Technicians open the underside of a robot arm's cast foot to reach its fuse and wiring, and it must close again to IP65. The foot stands on a flat plate, so nothing may project below its face; from that face, a round recess of 133.6 mm is 2.2 mm deep, with a 114 mm opening in its middle, a 1.5 mm O-ring in a 1.2 mm deep groove round the opening out to 118 mm, and eight blind M3 threads, 4 mm long, on a 124 mm circle. The closure carries no load beyond the O-ring's pressure, and 1,000 a year are needed.

A flat disc is enough, and at this volume laser cutting avoids a press tool. I use 2 mm sheet of 5052-H32, which resists corrosion where wash water may creep under the foot.

At 133 mm across it drops into the recess, and its outer face lies 0.2 mm inside the foot's. Countersunk M3 screws keep their heads flush: the sink is 1.7 mm deep, so it fits within the sheet. The disc lies metal to metal on the recess floor, which fixes the O-ring's squeeze at 0.3 mm however hard the screws are turned.

All eight screws stand outside the O-ring, so their holes need no seals of their own.

CAD program (CadQuery, mm):

```python
"""Base cover, drawn upside down: the face toward the foot's recess is at z = 0, and the outer face with the sinks is on top."""

import math
import cadquery as cq

CLEAR = {2.5: 2.9, 3: 3.4, 4: 4.5, 5: 5.5, 6: 6.6, 8: 9}  # ISO 273 medium
LID_D = 133
LID_T = 2
LID_PCD = 124
LID_SCREWS = 8


def polar(r, angle, z=None):
    x, y = r * math.cos(math.radians(angle)), r * math.sin(math.radians(angle))
    return (x, y) if z is None else (x, y, z)


def bolt_circle(pcd, count, start=0):
    return [polar(pcd / 2, start + 360 * k / count) for k in range(count)]


LID_SPOTS = bolt_circle(LID_PCD, LID_SCREWS, 22.5)

result = (
    cq.Workplane("XY")
    .circle(LID_D / 2)
    .extrude(LID_T)
    .faces(">Z")
    .workplane(origin=(0, 0, LID_T))
    .pushPoints(LID_SPOTS)
    .cskHole(CLEAR[3], 2 * 3.36, 90)
)
```
